- Last gear of a robot vacuum's side-brush drive; it also carries the brush. Heights are from the gear case's top face, on the brush's axis.
- Driven by a 12-tooth pinion, module 0.8, profile shift +0.3, 18 mm away, from -8 to -3.1.
- The wheel on that pinion's shaft turns between -11.5 and -8, and its tips come within 3.18 mm of the brush's axis.
- Case roof from -2.5 to 0, with a 4.2 mm bore. Cover from -14 to -12, with a 5 mm bore. The part goes in from inside, before the case is closed.
- Brush hub: a 4.2 mm hexagon socket from -19 to -14.5, held by a 2.2 mm thread-forming screw that enters 7.7 mm from below.
- 0.15 N m at 200 rpm, 0.23 N m at most.
- Greased inside, hair and dust outside. 200,000 a year.

Gear, shaft and brush mount are one acetal moulding, which runs in the plastic bores with no bearings or pins to fit.

The 18 mm between axes gives 33 teeth of module 0.8, with a shift of -0.3 to match the pinion. The face is 4.5 mm wide. Below it the neighbouring wheel leaves only 3.18 mm of radius, so the stem is 6 mm thick and passes it by 0.18.

A 4 mm journal turns in the roof and a 4.8 mm one in the cover. Shoulders 0.2 mm from each wall take the end play.

The brush sits on a 4.1 mm hexagon. Its corners measure 4.7 mm, so it slips through the cover's bore. Round the screw hole, 0.23 N m gives about 18 MPa of shear, which acetal stands. The hole runs on up to -4.5, well past the screw, and so cores the stem. A ring-shaped recess 2.2 mm deep thins the gear's web.

The part in FreeCAD (millimetres):

```python
"""Brush gear."""

import math

import FreeCAD as App
import Part
from FreeCAD import Vector

DRAFT = 0.6
WALL = 2.5
LEAD_IN = 0.3
SMALL_PILOT = 1.75

STAGES = (0.5, 12, 44), (0.6, 12, 48), (0.8, 12, 48)  # module, pinion, wheel
BRUSH_TEETH = 33
SHIFT = 0.3
CASE_RIM, CASE_UNDER = -12, -14
UPPER = (-7.6, -3.1)


def at(radius, angle, z):
    return Vector(radius * math.cos(math.radians(angle)), radius * math.sin(math.radians(angle)), z)


def hexagon(flats, z):
    corners = [at(flats / 2 / math.cos(math.radians(30)), 60 * k, z) for k in range(6)]
    return Part.Face(Part.makePolygon(corners + corners[:1]))


def teeth(module, count, shift, first, z):
    """A spur gear with 20 deg involute teeth, one of them at the angle first."""
    pressure, pitch = math.radians(20), module * count / 2
    base, tip, root = pitch * math.cos(pressure), pitch + module * (1 + shift), pitch - module * (1.25 - shift)
    backlash = 0.02 if shift > 0 else 0.08

    def involute(a):
        return math.tan(a) - a

    def half(r):
        middle = (math.pi / 2 + 2 * shift * math.tan(pressure) - backlash / module) / count
        return math.degrees(middle + involute(pressure) - involute(math.acos(base / max(r, base))))

    edges = []
    for k in range(count):
        angle = first + k * 360 / count
        rise, fall = ([at(r, angle + side * half(r), z) for r in (root, base, (base + tip) / 2, tip)] for side in (-1, 1))
        following = at(root, first + (k + 1) % count * 360 / count - half(root), z)
        edges += [
            Part.makeLine(rise[0], rise[1]),
            Part.Arc(rise[1], rise[2], rise[3]).toShape(),
            Part.makeLine(rise[3], fall[3]),
            Part.Arc(fall[3], fall[2], fall[1]).toShape(),
            Part.makeLine(fall[1], fall[0]),
            Part.makeLine(fall[0], following),
        ]
    return Part.Face(Part.Wire(edges))


def driven_teeth(module, count, z):
    """A wheel that has a gap towards its pinion on the -x side."""
    return teeth(module, count, -SHIFT, 180 + 180 / count, z)


def cone(r0, r1, z0, z1):
    """A round solid about Z, of radius r0 at z0 and r1 at z1."""
    foot, way = Vector(0, 0, z0), Vector(0, 0, math.copysign(1, z1 - z0))
    if r0 == r1:
        return Part.makeCylinder(r0, abs(z1 - z0), foot, way)
    return Part.makeCone(r0, r1, abs(z1 - z0), foot, way)


def slope(z0, z1, lean):
    return abs(z1 - z0) * math.tan(math.radians(lean))


def boss(d, z0, z1, lean=DRAFT, tip=0):
    """A round boss, of diameter d at z0, with a chamfer of tip at z1."""
    r, way = d / 2 - slope(z0, z1, lean), math.copysign(1, z1 - z0)
    solid = cone(d / 2, r, z0, z1 - way * tip)
    if tip:
        solid = solid.fuse(cone(r, r - tip, z1 - way * tip, z1))
    return solid


def hole(d, z0, z1, lean=0.0, lead=LEAD_IN):
    """A hole from its mouth at z0, which has a lead-in, to z1."""
    r, way = d / 2 - slope(z0, z1, lean), math.copysign(1, z1 - z0)
    mouth = cone(d / 2 + lead, d / 2, z0, z0 + way * lead)
    return mouth.fuse(cone(d / 2, r, z0 + way * lead, z1))


def final_gear(count, hub_d):
    wheel = driven_teeth(STAGES[2][0], count, UPPER[0]).extrude(Vector(0, 0, UPPER[1] - UPPER[0]))
    z0, z1 = UPPER[0], UPPER[0] + 2.2
    outer, inner, lean = (STAGES[2][0] * count - 7) / 2, hub_d / 2, slope(z0, z1, 3)
    pocket = cone(outer, outer - lean, z0, z1).cut(cone(inner, inner + lean, z0, z1))
    return wheel.cut(pocket)


gear = final_gear(BRUSH_TEETH, 6.4).multiFuse([
    boss(7, UPPER[1], -WALL - 0.2),
    boss(4, -WALL - 0.2, -0.3, tip=LEAD_IN),
    boss(6, UPPER[0], CASE_RIM + 0.2),
    boss(4.8, CASE_RIM + 0.2, CASE_UNDER - 0.5, 0),
    hexagon(4.1, -19).extrude(Vector(0, 0, CASE_UNDER - 0.5 + 19)),
]).removeSplitter()
# Hole for a thread-forming screw; it is deep and has draft
gear = gear.cut(hole(SMALL_PILOT + 0.05, -19, -4.5, DRAFT))

result = gear.removeSplitter()
Part.show(result)
```
